The front bearing of a servo motor sits in a cast flange and must not move back when the shaft is pushed in. Design the part that holds it; 6,000 a year.

Datum: the bearing's rear face and axis.

- Outer ring: 62 mm outside, 52 mm inside. Seals and inner ring lie within 52 mm and must not be touched.
- The flange has four bosses with M4 threads on a 75 mm circle, at 0° and every 90°. Their faces lie 0.15 mm ahead of the bearing's rear face.
- The bearing's width may be up to 0.12 mm under its nominal size.
- Push on the bearing: 300 N.
- A rotor 66.6 mm across follows right behind, and the screws are tightened past it.
- Room: 110 mm across and 5 mm thick, screw heads not counted.
- Inside a closed motor, warm and dry.

A flat plate does this, so it is pierced and blanked from C45 in one compound die, tumbled and zinc plated. It is 3.42 mm thick.

The bore is 54 mm. The plate then covers the outer ring from 54 mm outward and stays 1 mm clear of the seals' edge all round.

The bosses lie 0.15 mm lower than the bearing, so the screws spring the plate down onto them. Even a bearing 0.12 mm narrow is still pinched by 0.03 mm and cannot rattle. A plate that met the bosses first would leave such a bearing loose.

The body is a 72 mm disc with four 15 mm ears for the screws, 90 mm across in all. Fillets of 3 mm blend the ears in, where the plate bends. A 7 mm screw head at radius 37.5 mm begins at 34 mm, just outside the rotor's 33.3 mm, so a straight key reaches it from behind. The holes are 4.5 mm.

The model, in CadQuery:

```python
"""Bearing keeper."""

import cadquery as cq

KEEPER_T = 3.42
KEEPER_D = 72
KEEPER_BORE = 54
KEEPER_PCD = 75
KEEPER_EAR = 15

keeper = (
    cq.Workplane("XY")
    .circle(KEEPER_D / 2)
    .extrude(KEEPER_T)
    .union(
        cq.Workplane("XY")
        .polarArray(KEEPER_PCD / 2, 0, 360, 4)
        .circle(KEEPER_EAR / 2)
        .extrude(KEEPER_T)
    )
)

# corners where the ears meet the disc
keeper = (
    keeper.edges("|Z")
    .filter(lambda e: e.Center().Length < KEEPER_PCD / 2)
    .fillet(3)
)

keeper = (
    keeper.cut(cq.Workplane("XY").circle(KEEPER_BORE / 2).extrude(KEEPER_T))
    .cut(
        cq.Workplane("XY")
        .polarArray(KEEPER_PCD / 2, 0, 360, 4)
        .circle(4.5 / 2)
        .extrude(KEEPER_T)
    )
)

result = keeper
```
